- Needed: a lid for the round end of a robot's wrist housing. It keeps oil in and lets a fitter reach the reducer behind it.
- Housing face: 240 mm across with a 208 mm opening. Eight M6 threads lie on a 224 mm circle, the first at 22.5°.
- A flat rubber ring, 0.8 mm thick when pressed, lies between the two.
- Nothing inside stands out past the housing's face.
- The oil filler belongs here, on the axis: a standard M16 × 1.5 screw plug with a sealing collar 21 mm across.
- The oil isn't under pressure. The lid swings with the wrist and may be knocked by cartons, so the heads that fasten it may not stand out.
- Annual quantity: 500.

The lid rides at the far end of a long arm, so it is A356 rather than iron. Sand casting over a core forms the hollow dome, and only the sealing face, holes and filler seat are machined.

The rim is 240 mm across and about 17 mm wide, which gives the rubber ring a full seat outside the 208 mm opening. Eight 6.6 mm holes pass through it. Their heads sit in 11 mm pockets, 8.2 mm above the sealing face, so they stay below the surface and M6 × 20 screws are long enough.

From the rim the lid rises to a dome 36 mm high, with a wall of 7 to 8 mm over most of it. In the middle the wall thickens inwards to a boss. A 26 mm flat is milled there for the plug's sealing collar, which stands 1 mm above the dome, and the M16 × 1.5 thread goes right through.

CAD program (build123d, mm):

```python
"""Drum cap."""

import math
from collections import namedtuple
from build123d import *

CENTRE = ((0, 0),)
PITCH = {3: 0.5, 4: 0.7, 5: 0.8, 6: 1, 8: 1.25, 10: 1.5, 12: 1.75, 16: 2, 20: 2.5, 24: 3}
CLEARANCE = {3: 3.4, 4: 4.5, 5: 5.5, 6: 6.6, 8: 9, 10: 11, 12: 13.5, 16: 17.5, 20: 22, 24: 26}
HEAD = {3: 5.5, 4: 7, 5: 8.5, 6: 10, 8: 13, 10: 16, 12: 18, 16: 24}  # ISO 4762
STOCK = 4  # face cutters start 1 more than this outside the finished face; the casting has 3 to mill off at the sealing face and 2 at the filler
SQUEEZED = 0.8
LEAD = 0.5  # lead-in chamfers
RING_LEAD = 1.5, 2.6  # wide and long, where an O-ring enters a milled bore: 30 degrees, the flattest chamfer mill
Cut = namedtuple("Cut", "kind way level d depth spots cored pitch tilt sealed", defaults=(CENTRE, 0, 0, 0, False))
Screws = namedtuple("Screws", "size length way level grip spots")
Seat = namedtuple("Seat", "way level spot turn tilt", defaults=(0, 0))


def sign(way):
    return 1 if way[0] == "+" else -1


def point(way, level, spot=(0, 0)):
    place = list(spot)
    place.insert("XYZ".index(way[1]), level)
    return Vector(*place)


def side(way, level, spot=(0, 0)):
    """The plane at level that looks along way."""
    return Plane(point(way, level, spot), (0, 1, 0) if way[1] == "X" else (1, 0, 0), point(way, sign(way)))


def on(way, level, spot=(0, 0), turn=0, tilt=0):
    """Places a piece with its z along way."""
    return Rot(0, tilt, 0) * side(way, level, spot).location * Rot(0, 0, turn)


def polar(radius, angle, centre=(0, 0)):
    return centre[0] + radius * math.cos(math.radians(angle)), centre[1] + radius * math.sin(math.radians(angle))


def ring(d, count, start=0, centre=(0, 0), group=(0,)):
    """Spots on a bolt circle, singly or in groups."""
    return tuple(polar(d / 2, start + 360 * k / count + off, centre) for k in range(count) for off in group)


def faced(way, level, d, spots=CENTRE, cored=0, stock=STOCK + 1, tilt=0):
    return Cut("face", way, level + sign(way) * stock, d, stock, spots, cored, tilt=tilt)


def seated(seat, d, thread, depth, pitch=0, stock=STOCK + 1):
    """A spot face with a thread in its middle."""
    return [faced(seat.way, seat.level, d, (seat.spot,), stock=stock, tilt=seat.tilt), Cut("tap", seat.way, seat.level, thread, depth, (seat.spot,), pitch=pitch, tilt=seat.tilt)]


def passed(screws, sunk=0):
    """Clearance holes for a set of screws, counterbored if sunk."""
    top = screws.level + sign(screws.way) * sunk
    holes = [Cut("drill", screws.way, top, CLEARANCE[screws.size], screws.grip + sunk + 1, screws.spots)]
    return holes + [Cut("sink", screws.way, top, HEAD[screws.size] + 1, sunk, screws.spots)] if sunk else holes


def cutter(cut):
    """What one feature takes away below z = 0."""
    r, pitch = cut.d / 2, cut.pitch or PITCH.get(cut.d, 0)
    if cut.kind == "tap":
        core, floor = r - pitch / 2, -cut.depth - 2 * pitch
        wall = [(r, 0), (r, -cut.depth), (core, -cut.depth), (core, floor), (0, floor - 0.36 * core)]
    elif cut.kind == "back":  # a ring behind a flange
        return spun([(cut.cored / 2, 0), (r, 0), (r, -cut.depth), (cut.cored / 2, -cut.depth)])
    elif cut.kind in ("bore", "ream"):
        wide, long = RING_LEAD if cut.sealed else (LEAD, LEAD)
        wall = [(r + wide, 0), (r, -long), (r, -cut.depth), (0, -cut.depth)]
    elif cut.kind == "notch":
        return spun([(0, 1), (r + 1, 1), (1, 1 - r), (1, -cut.depth), (0, -cut.depth - 0.36)])
    else:
        wall = [(r, 0), (r, -cut.depth), (0, -cut.depth - 0.36 * r * (cut.kind == "drill"))]
    return spun([(0, 0), *wall])


def pocket(cut):
    """A cutter of d covers the rectangle, or runs along the line, between two spots."""
    plane = side(cut.way, cut.level)
    a, b = (plane.to_local_coords(point(cut.way, cut.level, spot)) for spot in cut.spots)
    size = abs(a.X - b.X) + cut.d, abs(a.Y - b.Y) + cut.d
    with BuildSketch(plane) as mouth, Locations((a + b) / 2):
        if cut.kind == "pocket" and min(size) > cut.d + 0.01:
            RectangleRounded(*size, cut.d / 2)
        else:
            SlotCenterToCenter((b - a).length, cut.d, rotation=math.degrees(math.atan2(b.Y - a.Y, b.X - a.X)))
    return Solid.extrude(mouth.sketch.face(), plane.z_dir * -cut.depth)


def remove(*bodies):
    add(bodies, clean=False, mode=Mode.SUBTRACT)


def machine(cuts, place=Location()):
    """Takes machined features out of the part that is being built, one kind after the other."""
    for kinds in (("face", "pocket", "slot", "back"), ("sink",), ("bore", "ream"), ("drill", "notch"), ("tap",)):
        chosen = [cut for cut in cuts if cut.kind in kinds]
        tools = [pocket(cut) for cut in chosen if cut.kind in ("pocket", "slot")]
        tools += [cutter(cut).moved(on(cut.way, cut.level, spot, tilt=cut.tilt)) for cut in chosen if cut.kind not in ("pocket", "slot") for spot in cut.spots]
        if tools:
            remove(*(tool.moved(place) for tool in tools))


def outline(points):
    """A face through (x, y) or (x, y, corner radius)."""
    face = Face(Wire.make_polygon([p[:2] for p in points]))
    for p in points:
        if len(p) > 2 and p[2]:
            face = face.fillet_2d(p[2], [face.vertices().sort_by_distance((*p[:2], 0))[0]])
    return face


def spun(profile, place=Location()):
    """A solid of revolution about z through (radius, z) or (radius, z, corner radius)."""
    return Solid.revolve(Plane.XZ * outline(profile), 360, Axis.Z).moved(place)


DRUM_FACE = 150
DRUM_D = 240
CAP_SCREWS = Screws(6, 20, "+Y", DRUM_FACE + 9, 9, ring(224, 8, 22.5))


def seen(screws, place):
    """A set of screws in the coordinates of a piece that stands at place."""
    back = place.inverse()
    heads = [(back * Pos(point(screws.way, screws.level, spot))).position for spot in screws.spots]
    up = (back * Pos(point(screws.way, screws.level + sign(screws.way), screws.spots[0]))).position - heads[0]
    return screws._replace(way="+Z" if up.Z > 0 else "-Z", level=round(heads[0].Z, 3), spots=tuple((p.X, p.Y) for p in heads))


CAP_PLACE = on("+Y", DRUM_FACE + SQUEEZED)
CAP_FILLER = Seat("+Z", 34, (0, 0))
CAP_CUTS = (faced("-Z", 0, DRUM_D + 10, cored=190, stock=5), *passed(seen(CAP_SCREWS, CAP_PLACE), 20), *seated(CAP_FILLER, 26, 16, 15, 1.5))


def cap_skin():
    return spun([(0, -3), (DRUM_D / 2, -3), (DRUM_D / 2 - 1, 20, 14), (50, 36, 120), (0, 36)])


def cap_room():
    rim = DRUM_D / 2 - 17
    return spun([(0, -28), (rim - 2, -28), (rim, -3), (rim - 1, 15, 6), (50, 29, 100), (26, 29, 3), (20, 23, 3), (0, 23)])


skin = cap_skin()
rooms = [cap_room()]
cuts = CAP_CUTS

with BuildPart() as part:
    add(skin, clean=False)
    for room in rooms:
        remove(room)
    machine(cuts)

result = part.part
```
